The forearm of a desk robot arm is a lever that a rod moves by its tail, with the gripper at its other end. From the elbow axis the wrist lies 135 mm ahead and the rod's pivot 55 mm behind, 3° above the straight line; elbow and wrist each turn on a 6 mm brass tube fixed in the forearm, between neighbours whose faces are 5.5 mm either side of its middle plane. The rod's sleeve has a 6.04 mm spigot 2.5 mm long and an M4 screw, and seats 13.5 mm to the near side of that plane, while on the far side a plate sweeps past the tail and nothing may stick out. The rod's own middle lies 17 mm to the near side, and it pulls at 35 to 158° to the tail. On that plate a pivot screw with a 9 mm washer reaches into the forearm's layer; with the wrist raised to its limit, this screw stands 33.3 mm ahead of the elbow axis and 16.2 mm above the straight line. It holds 0.44 N m at the elbow, sees 3.2 N m if the servo stalls, should be light, and is needed 30 times a year.

One flat beam joins the three pivots, 10 mm thick so that 0.5 mm stays free on both sides. With a plain edge, the washer on the plate's screw comes within 0.08 mm of the beam's upper flank when the wrist is at its upper limit, less than its own play, and can rub. So the beam's upper edge on the far side has a 1 mm chamfer from 25 to 42 mm ahead of the elbow axis. The washer dips only 0.3 mm below the far face, so this leaves (0.08 + 0.7) / √2 = 0.55 mm there too. It is printed flat in PLA, so the beam's bending runs along the layers, and the three seats are reamed in one jig to keep the pivots parallel.

The beam tapers from 25 mm at the elbow to 18 mm at the wrist, as the moment does. Channels 5 mm deep, with ten holes in the main floor and five in the tail's, take out material near the middle, where it carries little. The tail is 17 mm wide. With the rod square to it, a stalled servo bends it in its plane with 3,200 × 39 / 55 / 469 mm³ = 4.8 MPa at its first hole. That is the easiest case. At 158° the rod also pulls along the tail with 3,200 / 55 / tan 22° = 144 N, 17 mm beside the middle plane; this bends the tail sideways with 144 × 17 / 205 mm³ = 12 MPa and stretches it with 1 MPa. Together that is 18 MPa, against some 50 MPa that PLA bears along its layers.

A 14 mm boss brings the rod's sleeve out to 13.5 mm. It bends across the layers: at 158° a stalled servo loads the rod with 155 N, 12 mm from the beam's face, and 155 × 12 / 245 mm³ = 7.6 MPa, against some 25 MPa that PLA bears that way. The M4 nut sits in a pocket 12.5 mm deep from the far face, clear of the sweeping plate. The tubes press into 5.95 mm seats. Two small pegs stand on the back.

The model, in FreeCAD:

```python
"""Forearm."""

from math import acos, asin, atan2, cos, degrees, hypot, radians, sin

import FreeCAD as App
import Part
from FreeCAD import Vector

FOREARM_L, FOREARM_ANGLE = 135, 29
CRANK_L, CRANK_ANGLE = 55, 32  # the servo's crank, at the rod's other end; the forearm's tail is as long and parallel to it
LEAD_IN = 0.4
GAP = 0.5  # between links that pass each other
TIGHT = 0.05
M4_HOLE = 4.4
EYE_D = 6
SPIGOT_SEAT = 3.5
TUBE_D = 6
TUBE_SEAT = TUBE_D - TIGHT
FOREARM_T = 10
CHEEK_T = 6
INNER_Y = FOREARM_T / 2 + GAP
NEAR_CHEEK_Y = -INNER_Y - CHEEK_T
TAIL_Y = NEAR_CHEEK_Y - 2
FOREARM_ELBOW_R, FOREARM_WRIST_R = 12.5, 9
TAIL_W, TAIL_RISE, TAIL_END_R, TAIL_BOSS_R = 17, 4, 10, 7
FOREARM_HOLES = [(23, 9.5), (38, 9), (53, 8), (66, 7.5), (78, 6.5), (89, 5.5), (98, 5), (106, 4), (112.5, 3.5), (118, 3)]
TAIL_HOLE_X, TAIL_HOLE_PITCH, TAIL_HOLES, TAIL_HOLE_D = 16, 7, 5, 3.5
RECESS_DEPTH, RECESS_RIM = 5, 0.8
PEGS, PEG_W, PEG_T = [(-13, 17), (35, 14.5)], 2.5, 5
WASHER_EDGE, WASHER_EDGE_X = 1, (25, 42)  # chamfer that passes the washer on the elbow plate's screw, and its reach ahead of the elbow
TAIL_NUT_Y, M4_NUT_AF = -7.5, 7


def polar(r, angle, start=(0, 0)):
    return (start[0] + r * cos(radians(angle)), start[1] + r * sin(radians(angle)))


def layer(point, y):
    """A point of the side view, at y."""
    return Vector(point[0], y, point[1])


def rims(shape, d):
    """The circular edges of that diameter."""
    return [e for e in shape.Edges if isinstance(e.Curve, Part.Circle) and abs(2 * e.Curve.Radius - d) < 1e-4]


def outline(arcs, y):
    """A face bounded by arcs (centre, radius, start angle, end angle) and the straight lines between them."""
    edges = []
    for k, (centre, r, start, end) in enumerate(arcs):
        points = [layer(polar(r, angle, centre), y) for angle in (start, (start + end) / 2, end)]
        next_centre, next_r, next_start, _ = arcs[(k + 1) % len(arcs)]
        edges.append(Part.Arc(*points).toShape())
        edges.append(Part.LineSegment(points[-1], layer(polar(next_r, next_start, next_centre), y)).toShape())
    return Part.Face(Part.Wire(edges))


def taper(a, ra, b, rb, y):
    """Two circles and the straight flanks that touch both."""
    along = degrees(atan2(b[1] - a[1], b[0] - a[0]))
    turn = degrees(acos((ra - rb) / hypot(b[0] - a[0], b[1] - a[1])))
    return outline([(a, ra, along + turn, along + 360 - turn), (b, rb, along - turn, along + turn)], y)


def cylinder(at, r, y, length):
    """A cylinder from y towards -y."""
    return Part.makeCylinder(r, length, layer(at, y), Vector(0, -1, 0))


tail = polar(CRANK_L, CRANK_ANGLE - FOREARM_ANGLE)
tail_holes = [(TAIL_HOLE_X + k * TAIL_HOLE_PITCH, TAIL_RISE) for k in range(TAIL_HOLES)]
(x0, d0), (x1, d1) = FOREARM_HOLES[0], FOREARM_HOLES[-1]

# Forearm and tail in one outline
turn = degrees(acos((FOREARM_WRIST_R - FOREARM_ELBOW_R) / FOREARM_L))
tail_top, tail_bottom = TAIL_RISE + TAIL_W / 2, TAIL_RISE - TAIL_W / 2
forearm = outline([
    ((-FOREARM_L, 0), FOREARM_WRIST_R, turn, 360 - turn),
    ((0, 0), FOREARM_ELBOW_R, -turn, degrees(asin(tail_bottom / FOREARM_ELBOW_R))),
    (tail, TAIL_END_R, -180 - degrees(asin((tail_bottom - tail[1]) / TAIL_END_R)), 180 - degrees(asin((tail_top - tail[1]) / TAIL_END_R))),
    ((0, 0), FOREARM_ELBOW_R, degrees(asin(tail_top / FOREARM_ELBOW_R)), turn),
], FOREARM_T / 2).extrude(Vector(0, -FOREARM_T, 0))

# Two pegs on the back
for x, top in PEGS:
    peg = Part.makeBox(PEG_W, PEG_T, top / 2, Vector(x - PEG_W / 2, FOREARM_T / 2 - PEG_T, top / 2))
    peg = peg.makeFillet(1, [e for e in peg.Edges if e.BoundBox.YLength > PEG_T / 2])
    forearm = forearm.fuse(peg)
forearm = forearm.removeSplitter()

# Channels with rows of holes in their floors
for channel in (
    taper((-x1, 0), d1 / 2 + RECESS_RIM, (-x0, 0), d0 / 2 + RECESS_RIM, RECESS_DEPTH - FOREARM_T / 2),
    taper(tail_holes[0], TAIL_HOLE_D / 2 + RECESS_RIM, tail_holes[-1], TAIL_HOLE_D / 2 + RECESS_RIM, RECESS_DEPTH - FOREARM_T / 2),
):
    forearm = forearm.cut(channel.extrude(Vector(0, -RECESS_DEPTH, 0)))

# Boss for the drive rod
forearm = forearm.fuse(cylinder(tail, TAIL_BOSS_R, 0, -TAIL_Y)).removeSplitter()
for at, d in [*(((-x, 0), d) for x, d in FOREARM_HOLES), *((at, TAIL_HOLE_D) for at in tail_holes), ((0, 0), TUBE_SEAT), ((-FOREARM_L, 0), TUBE_SEAT), (tail, M4_HOLE)]:
    forearm = forearm.cut(cylinder(at, d / 2, FOREARM_T / 2, FOREARM_T / 2 - TAIL_Y))
forearm = forearm.cut(cylinder(tail, EYE_D / 2, TAIL_Y + SPIGOT_SEAT, SPIGOT_SEAT))
eye_rim = min(rims(forearm, EYE_D), key=lambda e: e.CenterOfMass.y)
forearm = forearm.makeChamfer(LEAD_IN, [*rims(forearm, TUBE_SEAT), eye_rim])

# The tail's nut is sunk to pass the elbow plate
nut_r = (M4_NUT_AF / 2 + 0.15) / cos(radians(30))
nut = Part.Face(Part.makePolygon([layer(polar(nut_r, 60 * (k % 6), tail), FOREARM_T / 2) for k in range(7)]))
forearm = forearm.cut(nut.extrude(Vector(0, TAIL_NUT_Y - FOREARM_T / 2, 0)))

# The upper edge on the far side is chamfered along the leaning flank, to pass the washer on the elbow plate's screw
lean = degrees(atan2(FOREARM_ELBOW_R - FOREARM_WRIST_R, FOREARM_L))
washer_l = WASHER_EDGE_X[1] - WASHER_EDGE_X[0]
flank = App.Placement(Vector(0, FOREARM_T / 2, 0), App.Rotation(Vector(0, 1, 0), -lean))
edge = App.Placement(Vector(-sum(WASHER_EDGE_X) / 2, 0, FOREARM_ELBOW_R - WASHER_EDGE), App.Rotation(Vector(1, 0, 0), -45))
washer = Part.makeBox(washer_l, 4 * WASHER_EDGE, 4 * WASHER_EDGE, Vector(-washer_l / 2, -2 * WASHER_EDGE, 0))
forearm = forearm.cut(washer.transformed((flank * edge).toMatrix()))

result = forearm
Part.show(result)
```
